The front wheels of our robotic mower need a cover over the hub that keeps out grass and most of the hose water. It must push on by hand and come off with a lever, many times. Zero is the rim's outer face, outward positive.

The rim's bore is 89.2 mm at the face and narrows slightly inward. It has a groove from -6 to -8.5 mm, 90.6 mm across. Inside turns a metal flange 85 mm across, whose top is at -7, with screw heads up to -4.6; its middle boss, 20 mm across, ends at +8. The tyre has a soft lip from +1.5 to +3 whose free opening is 92 mm. Under the lip, down to the rim's face, the tyre stands back to 94.2 mm.

The wheel scrapes along kerbs and walls, so expect knocks on the outside. Two per mower, 6,000 a year.

The part has to bend each time it snaps in and must survive knocks, so it is moulded in PP, which does both without cracking.

It is a dome 93 mm across and 18 mm high, about 2.5 mm thick. At the shoulder above the edge the inner corner lies at +4.8 mm, which leaves at least 2.3; at +6 it would leave only 1.7, with 55% of the bending strength. A curved outside slides along a kerb instead of catching. The middle clears the boss by 7.5 mm. The edge is about 1 mm larger than the tyre's lip, so the lip presses on it all round and seals.

Four tabs, 14 mm wide, reach into the bore and centre the cap. They are 1.4 mm thick, to pass between flange and rim. Two of them have barbs that catch in the groove; with four it would be hard to lever off. The barbs' upper sides fall by 0.4 mm over 0.7, a slope of 1.75, so that a pull bends the tabs out of the groove. At a friction of 0.25 it takes (1.75 + 0.25)/(1 - 1.75 x 0.25) = 3.6 times the force that bends them. With a fall of 0.2 it would take 30 times, and with a little more friction the barbs would lock. Each barb bends its tab by about 0.5 mm over 6.5 mm, a strain of 1.5 x 1.4 x 0.5/6.5² = 2.5%, which PP takes repeatedly. That holds only for a rounded root: bending pulls on its outside, and in a sharp corner there the strain would be far higher. So the edge's underside is cut back by 0.6 mm beyond each barbed tab, right to the edge's outside, with a radius of 0.5 mm at the tab's root. At this radius the strain rises by about 30%, to 3.2%, which PP takes too. Open to the outside, the cut lets the mould's slide, which forms the barb, draw out.

The gate is on the edge at a plain tab, hidden under the tyre's lip.

The edge lies flat on the rim, where a blade would find no gap. So it has a notch in its underside, beside a barbed tab and away from the gate: 8 mm wide, 1.2 mm high and 1.5 mm deep from the outside. It stays below the tyre's lip, which still seals. A flat screwdriver 0.8 mm thick gets into it when it is held low over the tyre and presses the soft lip aside.

The part in CadQuery (millimetres):

```python
"""Front cap. The rim's outer face, the brief's zero, lies at z = 42; outward is up."""

import math
import cadquery as cq

DRAFT_DEG = 1
GATE_PLAY = 0.5  # room round the edge for the stub of the cap's own gate
RIM_OUT = 42
RIM_R = 48
FRONT_CAP_R = RIM_R - 1 - GATE_PLAY
RIM_BORE = 44.5
RIM_GROOVE = (33.5, 36)


def section(points):
    """The sketch of a round piece's half section (radius, z, corner radius), to revolve about z. The first corner is sharp."""
    spots = [cq.Vector(p[0], p[1]) for p in points]
    sketch = cq.Workplane("XZ").moveTo(*points[0])
    for k in range(1, len(points)):
        here = spots[k]
        if len(points[k]) == 2:
            sketch = sketch.lineTo(here.x, here.y)
            continue
        radius = points[k][2]
        come = (here - spots[k - 1]).normalized()
        go = (spots[(k + 1) % len(spots)] - here).normalized()
        half_turn = come.getAngle(go) / 2
        reach = radius * math.tan(half_turn)
        start, end = here - come * reach, here + go * reach
        middle = here + (go - come).normalized() * (radius / math.cos(half_turn) - radius)
        sketch = sketch.lineTo(start.x, start.y).threePointArc((middle.x, middle.y), (end.x, end.y))
    return sketch.close()


def sector(points, degrees, at):
    """So many degrees of a round shape, about the angle at."""
    return (
        section(points)
        .revolve(degrees, (0, 0, 0), (0, 1, 0))
        .rotate((0, 0, 0), (0, 0, 1), at - degrees / 2)
    )


TAB_R, TAB_END = RIM_BORE - 0.1, RIM_GROOVE[0] - 0.1


def make_front_cap():
    r, inside, ledge = FRONT_CAP_R, TAB_R - 1.4, RIM_GROOVE[1] - 0.1
    cap = section([
        (0, 60), (12, 60, 80), (23.4, 58), (23.6, 57.3), (24.4, 57.2), (24.6, 57.8), (38, 54.5, 25),
        (r - 0.2, RIM_OUT + 5, 3), (r, RIM_OUT), (inside, RIM_OUT),
        (inside - 0.1, RIM_OUT + 4.8, 2), (36.5, 52.3, 14), (12, 57.5, 60), (0, 57.5),
    ]).revolve(360, (0, 0, 0), (0, 1, 0))

    root = [(TAB_R, RIM_OUT - 1), (r + 1, RIM_OUT - 1), (r + 1, RIM_OUT + 0.6), (TAB_R, RIM_OUT + 0.6, 0.5)]
    for at in (90, 270):
        cap = cap.cut(sector(root, 20, at))  # rounds the barbed tabs' roots on the outside, where bending pulls

    notch = (  # notch for a lever, beside a barbed tab
        cq.Workplane("XY", origin=(0, 0, RIM_OUT - 1))
        .center(0, r - 0.25)
        .rect(8, 2.5)
        .extrude(2.2, taper=DRAFT_DEG)
        .rotate((0, 0, 0), (0, 0, 1), 20)
    )
    cap = cap.cut(notch)

    plain = [(TAB_R - 0.1, ledge), (TAB_R - 0.5, TAB_END)]
    barbed = [(TAB_R - 0.1, ledge), (TAB_R + 0.6, ledge - 0.4), (TAB_R + 0.6, ledge - 0.6), (TAB_R - 0.4, TAB_END)]
    width = (
        cq.Workplane(cq.Plane(origin=(0, 0, RIM_OUT + 1), xDir=(1, 0, 0), normal=(0, 0, -1)))
        .rect(120, 14)
        .extrude(RIM_OUT + 1 - (TAB_END - 1), taper=DRAFT_DEG)
    )
    for k, tip in enumerate((plain, barbed, plain, barbed)):  # four tabs centre it, and two of them catch
        tab = sector([(inside, RIM_OUT), (TAB_R, RIM_OUT), *tip, (inside + 0.15, TAB_END)], 30, 0).intersect(width)
        cap = cap.union(tab.rotate((0, 0, 0), (0, 0, 1), 90 * k))
    return cap


result = make_front_cap()
```
